This plate joins the two rods of an air cylinder and carries the tool; 2,000 a year. Datum: front face, midway between the rods, at their height.
- 8 mm rods at 24 mm either side, their shoulders 11 mm back, with M6 studs reaching the front face.
- Nuts may not stand proud: head 15 x 3 mm, then a 9 x 3 mm hub. Clamp 2.8 kN each.
- A rubbery buffer, 10.8 mm across with an 11.8 mm bead 0.9 mm high at its base and a core hole 4 mm wide and 7.5 mm deep from that end, stands on the centre line from 4 to 14.5 mm back. A screw head 11.5 mm across corners squeezes it by up to 2.6 mm.
- Tool: 14.5 mm square centred 0.5 mm low; M6 on one diagonal, 6 mm dowels 16 mm long on the other.
- Top: two M5, 40 mm apart.
- Mounting surface 12.5 mm below; room 19.5 mm above and 80 mm wide.
- Thrust 302 N, payload 2 kg.

I mill the plate from 6061-T6 flat bar, to 68 x 28 x 13.5 mm plus a 0.3 mm pad in front, 13.8 mm in all, and anodise it. Both rod seats are cut in one set-up, which keeps their spacing true. Its underside is 12 mm below the rods, so it is 0.5 mm clear of the mounting surface before the rods sag under load.

The seats are 2.5 mm deep at the back and the nut pockets 3 mm deep at the front, leaving 8 mm clamped. A rod shoulder bears on about 18 mm², so 2.8 kN gives 150 MPa, which this alloy takes.

The buffer's seat is 11 mm wide with a groove at its floor. Behind it the hole opens to 12 mm, so the buffer can swell and the screw head can follow it in.

A pad 28 mm wide and 0.3 mm high is the only surface the tool touches. The dowel holes are 8 mm deep, so half of each pin stands out. 3 mm holes behind them let a punch drive the pins out, and another vents the buffer's seat.

The part in CadQuery (millimetres):

```python
"""Yoke."""

import math
import cadquery as cq

ROD_D = 8
PITCH = {4: 0.7, 5: 0.8, 6: 1, 8: 1.25}  # ISO metric coarse
TAP_DRILL = {4: 3.3, 5: 4.2, 6: 5, 8: 6.8}
SINK_D = {4: 5.3, 5: 5.6, 6: 7, 8: 8.6}  # countersink at a thread's mouth
TAP_LEAD, TAP_CLEAR = 1.5, 1.5  # pitches: a bottoming tap of form E runs on past the full thread, and the drill past the tap
DRILL_POINT = 118
EDGE = 0.3  # broken edges and lead-ins
ROD_PITCH = 48
ROD_YS = (-ROD_PITCH / 2, ROD_PITCH / 2)
YOKE_T, YOKE_W, YOKE_H = 13.5, 68, 28
YOKE_BELOW = 12  # its underside from the rod axes
YOKE_R = 0.6
PAD_W, PAD_H = 28, 0.3  # raised tool face
PAD_EDGE = 0.2  # what is left of the front chamfer beside the pad
TOOL_PITCH, TOOL_M, VENT_D = 14.5, 6, 3
TOOL_Z = -0.5  # middle of the tool holes, 12 above the mounting surface
TOOL_THREADS = [(s * TOOL_PITCH / 2, TOOL_Z - s * TOOL_PITCH / 2) for s in (-1, 1)]
CENTRING_HOLES = [(s * TOOL_PITCH / 2, TOOL_Z + s * TOOL_PITCH / 2) for s in (-1, 1)]
CENTRING_D, CENTRING_LEAD = 6, 0.5  # H7, for dowel pins ISO 8734 6 x 16
CENTRING_DEPTH = 8  # a pin stands on the floor, half proud
TOP_M, TOP_PITCH = 5, 40
TOP_FULL = 7.8  # full thread
TOP_THREAD = TOP_FULL + TAP_LEAD * PITCH[TOP_M]
TOP_DRILL = TOP_THREAD + TAP_CLEAR * PITCH[TOP_M]
NUT_POCKET_D = 16
HUB_POCKET_D, HUB_POCKET_DEPTH = 9.5, 6.3  # clears the nut's hub
ROD_SEAT_DEPTH, STUD_HOLE_D = 2.5, 6.1
BUFFER_SEAT_D, BUFFER_SEAT_DEPTH = 11, 9.5
BUFFER_ROOM_D, BUFFER_ROOM_DEPTH = 12, 7.5  # the buffer swells in it, and the stop screw's head can follow it in
NUT_HEAD_T = 3
BEAD_GROOVE_DEPTH, BEAD_GROOVE_W = 0.5, 1.1


def point_length(d):
    """Length of a twist drill's point."""
    return d / 2 / math.tan(math.radians(DRILL_POINT / 2))


def tapped_hole(m, thread, drill):
    """The room of a countersunk, drilled and tapped hole that runs from z = 0 downward."""
    core = TAP_DRILL[m]
    corners = [(0, 0), (SINK_D[m], 0), (m, (m - SINK_D[m]) / 2), (m, -thread), (core, -thread), (core, -drill), (0, -drill - point_length(core))]
    return cq.Workplane("XZ").polyline([(d / 2, z) for d, z in corners]).close().revolve(360, (0, 0), (0, 1))


tool_hole, top_hole = tapped_hole(TOOL_M, YOKE_T + 1, YOKE_T + 2), tapped_hole(TOP_M, TOP_THREAD, TOP_DRILL)
# Seen from the front, local x is y and local y is -z
front = cq.Workplane(cq.Plane(origin=(0, 0, 0), xDir=(0, 1, 0), normal=(-1, 0, 0)))
tool_face = cq.Workplane(cq.Plane(origin=(-PAD_H, 0, 0), xDir=(0, 1, 0), normal=(-1, 0, 0)))
back = cq.Workplane("YZ", origin=(YOKE_T, 0, 0))
rods = [(y, 0) for y in ROD_YS]

# Plate with broken edges; the pad is what the relief on either side leaves
yoke = (
    cq.Workplane("YZ", origin=(-PAD_H, 0, YOKE_H / 2 - YOKE_BELOW))
    .rect(YOKE_W, YOKE_H)
    .extrude(YOKE_T + PAD_H)
    .edges("|X")
    .fillet(YOKE_R)
    .faces(">X")
    .edges()
    .chamfer(EDGE)
    .faces("<X")
    .edges()
    .chamfer(PAD_H + PAD_EDGE)
)
relief = (
    cq.Workplane("YZ")
    .pushPoints([(s * (PAD_W + YOKE_W) / 2, 0) for s in (-1, 1)])
    .rect(YOKE_W, 2 * YOKE_H)
    .extrude(-PAD_H)
)
yoke = yoke.cut(relief)

# Rod seats behind, nut pockets in front
yoke = (
    yoke.copyWorkplane(back)
    .pushPoints(rods)
    .cskHole(ROD_D, ROD_D + 2 * EDGE, 90, ROD_SEAT_DEPTH)
    .pushPoints(rods)
    .hole(STUD_HOLE_D)
    .copyWorkplane(front)
    .pushPoints(rods)
    .hole(HUB_POCKET_D, HUB_POCKET_DEPTH)
    .pushPoints(rods)
    .hole(NUT_POCKET_D, NUT_HEAD_T)
)
yoke = yoke.edges("%CIRCLE").edges(cq.selectors.RadiusNthSelector(-1)).edges("<X").chamfer(EDGE)

# Buffer seat in line with the stop screw, with the groove for the bead
yoke = (
    yoke.copyWorkplane(back)
    .pushPoints([(0, 0)])
    .cskHole(BUFFER_ROOM_D, BUFFER_ROOM_D + 2 * EDGE, 90, BUFFER_ROOM_DEPTH)
    .pushPoints([(0, 0)])
    .hole(BUFFER_SEAT_D, BUFFER_SEAT_DEPTH)
)
bead_groove = (
    cq.Workplane("YZ", origin=(YOKE_T - BUFFER_SEAT_DEPTH, 0, 0))
    .circle(BUFFER_SEAT_D / 2 + BEAD_GROOVE_DEPTH)
    .extrude(BEAD_GROOVE_W)
)
yoke = yoke.cut(bead_groove)

# Small holes vent the seats of buffer and dowel pins, and let a punch push these out
yoke = yoke.copyWorkplane(back).pushPoints([(0, TOOL_Z), *CENTRING_HOLES]).hole(VENT_D)

# Tool face: two threads and two centring holes H7
for y, z in TOOL_THREADS:
    yoke = yoke.cut(tool_hole.rotate((0, 0, 0), (0, 1, 0), -90).translate((-PAD_H, y, z)))
yoke = (
    yoke.copyWorkplane(tool_face)
    .pushPoints([(y, -z) for y, z in CENTRING_HOLES])
    .cskHole(CENTRING_D, CENTRING_D + 2 * CENTRING_LEAD, 90, CENTRING_DEPTH)
)

# Top threads
for y in (-TOP_PITCH / 2, TOP_PITCH / 2):
    yoke = yoke.cut(top_hole.translate((YOKE_T / 2, y, YOKE_H - YOKE_BELOW)))

result = yoke
```
